Where the cable gland of a washdown motor stands on its housing, hot jets and caustic must not get under the foot, at up to about 95 °C. The housing offers a polished flat, 40.9 mm wide, with an M20 thread in its middle; the gland's foot is 37.5 mm across, and inside it a metal stop, 31 mm across, holds the foot 1.25 mm above the flat when the gland is tightened with 20 N m. This seal fills the gap between flat and foot, and 1,000 a year are needed.

The gap is flat and even, so a flat ring does the work. It can be cut from silicone sheet without a mould, and silicone stands the heat and the washing.

The sheet is 1.5 mm thick. The metal stop closes it to 1.25 mm, a squeeze of 17%, however hard the gland is tightened. The bore is 31 mm, so the stop centres the ring. The outside is 37.5 mm, level with the foot, which leaves no open slot for dirt.

The ring is 3.25 mm wide. The stop blocks it inward, so the squeezed rubber bulges outward, by about 3.25 × 0.25/1.25 = 0.65 mm. The flat still extends 1 mm beyond that.

The model, in build123d:

```python
"""Gland seal."""

from build123d import *

GLAND_D = 37.5
GLAND_STOP_D = 31
GLAND_SEAL_T = 1.5


def outline(corners, plane=Plane.XY):
    """A sketch through the corners, rounded where a corner has a radius."""
    with BuildSketch(plane) as sketch:
        with BuildLine():
            Polyline(*[corner[:2] for corner in corners], close=True)
        make_face()
        for x, y, radius in [corner for corner in corners if len(corner) == 3]:
            fillet(sketch.vertices().sort_by_distance((x, y, 0))[0], radius)
    return sketch.sketch


def half_section(corners):
    return outline(corners, Plane.XZ)


def tube_section(outer, inner, start, end):
    return half_section([(inner / 2, start), (outer / 2, start), (outer / 2, end), (inner / 2, end)])


with BuildPart() as seal:
    revolve(tube_section(GLAND_D, GLAND_STOP_D, 0, GLAND_SEAL_T), Axis.Z)

result = seal.part
```
